A fan and its outlet vents share the rear panel of a generator bay. This part stops the air from taking the short way between them: it must go forward, round two coils near the front, and back. In mm, x is from the centreline, y from the cabinet's front, z from the steel deck on which the part stands.

- Fan: ends at x 20. Its lead crosses to the right at y 300, z 32.
- Vents: from x 43 to 117.
- Rear panel: inner face at y 308.8, with a foot on the deck from y 294.
- Roof: underside at z 132.
- Round collar under the roof: radius 41 about (0,135), from z 103 up.
- Heat sink fins: reach x 10, above z 15.
- A nut, 6.3 mm across, stands on the deck at (30,262).
- Wires are taped to the right face at y 212, z 85. There is no other load.
- 1,500 a year; sheet-metal shop, no tooling money.

The job is a wall that carries nothing but air and a few wires. An angle of 1.2 mm mild steel, laser-cut and bent once, does it without tooling. It is spot-welded to the deck and powder-coated with the cabinet.

The upright's right face stands at x 24, which leaves 2.8 mm beside the fan. It is 130 mm high, 2 mm short of the roof, and 136 mm long, from y 172 to 308. Above z 3 that closes the rear to within 0.8 mm, and it clears the round collar by about 2 mm. In front of y 172 the air can turn round the coils.

The 12 mm foot points left, toward the fan. Pointing right it would reach x 36 and land on the nut at x 30. To the left it ends at x 12, short of the fins.

The lower rear corner is cut away, 18 mm long and 3 mm high, which clears the panel's 1.2 mm foot. The fan's lead has a hole of its own, 10 mm across, at y 300, z 32; a small two-pin plug passes through it before the fan goes in. The hole is deburred before coating, so that its edge doesn't chafe the lead. A cut 40 mm high would let the lead through without a hole, but it would leave over 7 cm² open right beside the fan, and air could take the short way there. The low cut and the hole together leave under 1.2 cm².

The model, in build123d:

```python
"""Baffle, drawn half a turn round from the brief: foot toward +x, rear end at -y.

To place it, turn it 180 degrees about z and set its origin on the deck at x 24, y 240.
"""

from build123d import *

SHEET = 1.2
BEND_R = 1.2
PANEL_FOOT = 16
BAFFLE_L = 136
BAFFLE_H = 130
STEP_H = 3  # clears the panel's foot
LEAD_HOLE, LEAD_AT = 10, (-60, 32)  # for the fan's lead: y, z
CUT = Mode.SUBTRACT


def block(w, h, z0, z1, mode=Mode.ADD, at=((0, 0),)):
    with Locations(*[(x, y, (z0 + z1) / 2) for x, y in at]):
        Box(w, h, z1 - z0, mode=mode)


def angle(foot, upright, length):
    """Bent sheet along y, its heel on the y axis, foot toward +x and upright toward +z."""
    with BuildPart() as p:
        with BuildSketch(Plane.XZ) as s:
            Polygon((0, 0), (foot, 0), (foot, SHEET), (SHEET, SHEET), (SHEET, upright), (0, upright), align=None)
            fillet(s.vertices().sort_by_distance((SHEET, SHEET, 0))[0], BEND_R)
            fillet(s.vertices().sort_by_distance((0, 0, 0))[0], BEND_R + SHEET)
        extrude(amount=length / 2, both=True)
    return p.part


with BuildPart() as p:
    add(angle(12, BAFFLE_H, BAFFLE_L))
    block(30, 2 * (PANEL_FOOT + 2), 0, STEP_H, CUT, [(0, -BAFFLE_L / 2)])
    with Locations((0, *LEAD_AT)):
        Cylinder(LEAD_HOLE / 2, 4 * SHEET, rotation=(0, 90, 0), mode=CUT)

result = p.part
```
